This hub grips a 6 mm square handle shaft and brings its quarter turn into a fuse switch's snap mechanism. Heights are off the mounting plate, angles anticlockwise from the right in OFF, and jaws and stops come in opposite pairs: the front has a 16.3 mm bearing at 65.5 to 72 mm and stops at −65 to −5°, 14.5 mm in radius, down to 62.8 mm, and on its face ticks at 180° for OFF and 90° for ON; the crank sleeve a 12.5 mm bore and jaws at −87 to −37°, 12.8 mm in radius, up to 60.5 mm; the pinion jaws at −37 to −7°, 16 mm in radius, up to 57.3 mm. Turning 90° clockwise, it pushes the sleeve, which may run 60° ahead, and lets a slider 6.8 mm right of the axis follow by 5 mm within 20°; returning, it takes the pinion along from 22° before OFF, with 18 N m at worst, in 20,000 switches a year.

The hub drives two neighbours at different moments, so one flange carries two sets of faces. Its inner jaws are 70° wide: with the sleeve's 50°, 180 − 70 − 50 leaves the 60° of play. Outside them, two ears of 30° hang past the sleeve to the pinion. Their upper parts run between the front's stops, where 180 − 60 − 30 gives the 90° of travel.

Welded contacts load each ear with 18 N m / (2 × 14.5 mm) = 620 N. That bends its 2.9 × 7.6 mm root at about 100 MPa, which zinc can carry. Die casting also forms jaws, ears and journal in one piece.

The ear's corner, at 16 mm radius, frees the slider: 16 × (cos 65° − cos 84°) = 5.1 mm after 19°.

A 12.4 mm pilot centres the hub in the sleeve. The shaft's square is broached to 6.1 mm, as a cast one would taper. An M4 set screw clamps the shaft at 76 mm, in front of the bearing, where a key reaches it.

The model, in CadQuery:

```python
"""Hub."""

from math import cos, radians, sin
import cadquery as cq

AXIS = 37  # rotor axis off the mounting plate
DRAFT = 0.5
THROW = 50
TRAVEL, DEAD_CENTRE = 90, 75  # of the handle
HAND_PLAY = 2 * DEAD_CENTRE - TRAVEL
KICK = 22  # this far short of OFF the hub itself takes the pinion along, so that welded contacts stop the handle
SHAFT = 6
CASE_D = 68
FRONT_T = 2.5
RIM = CASE_D - FRONT_T
GEAR_BACK = 17.3
HUB_R = 8
HUB_END = 80
BOSS_TOP = 72
SET_SCREW_Z = 76
JAW_AT, JAW_W, JAW_H, JAW_R = -37, 50, 3, (9, 12.8, 16)  # jaws of hub, sleeve and pinion: place in OFF and width in degrees, height, radii
JAW_Z = AXIS + GEAR_BACK
HUB_Z, HUB_FLANGE = JAW_Z + 2 * JAW_H + 0.3, JAW_Z + 2 * JAW_H + 2.1
EAR_AT = JAW_AT - (THROW - KICK)
EAR_W = 30
PILOT_R = 6.2
PILOT_Z = 55.6


def at(z):
    return cq.Workplane("XY", origin=(0, 0, z))


def polar(r, angle):
    return r * cos(radians(angle)), r * sin(radians(angle))


def disc(r, start, end, angle=DRAFT):
    """A disc at height start, extruded up or down to end with draft, so that it narrows on the way."""
    return at(start).circle(r).extrude(end - start, taper=angle)


def dogs(start, end, angle, sweep, inner, outer):
    """Two opposite jaws of a coupling, drafted from height start to end."""
    jaw = (
        at(start)
        .polyline([(0, 0), polar(30, angle), polar(30, angle + sweep)])
        .close()
        .extrude(end - start, taper=DRAFT)
        .intersect(disc(outer, start, end))
        .cut(disc(inner, start, end, -DRAFT))
    )
    return jaw.union(jaw.rotate((0, 0, 0), (0, 0, 1), 180))


def make_hub():
    """Clamps the shaft. Its jaws push the sleeve; its ears meet the front's stops, the slider, and the pinion's jaws"""
    ring, arm, rim = JAW_R
    hub = (
        disc(arm, HUB_FLANGE, JAW_Z + 0.3)
        .union(dogs(HUB_FLANGE, JAW_Z + 0.3, EAR_AT - EAR_W, EAR_W, ring, rim))
        .cut(disc(arm + 0.3, JAW_Z, HUB_Z))
        .union(dogs(HUB_Z, HUB_Z - JAW_H - 0.1, JAW_AT, 180 - HAND_PLAY - JAW_W, ring + 0.2, arm - 0.1))
        .union(dogs(HUB_FLANGE, RIM - 0.1, EAR_AT - EAR_W, EAR_W, HUB_R - 1, rim - 1.5))
        .union(disc(HUB_R, HUB_FLANGE, HUB_END))
    )
    # points to the front's ticks
    pointer = at(HUB_END).center(-HUB_R, 0).rect(2, 1.5).extrude(BOSS_TOP - HUB_END, taper=DRAFT)
    hub = (
        hub.cut(pointer)
        .union(disc(PILOT_R, HUB_Z, PILOT_Z))
        .cut(disc(4.6, PILOT_Z, HUB_FLANGE, 1))
    )
    bore = at(PILOT_Z).rect(SHAFT + 0.1, SHAFT + 0.1).extrude(HUB_END - PILOT_Z)
    set_screw = cq.Workplane("XZ", origin=(0, 0, SET_SCREW_Z)).circle(2).extrude(-HUB_R)  # M4
    return hub.cut(bore).cut(set_screw)


result = make_hub()
```
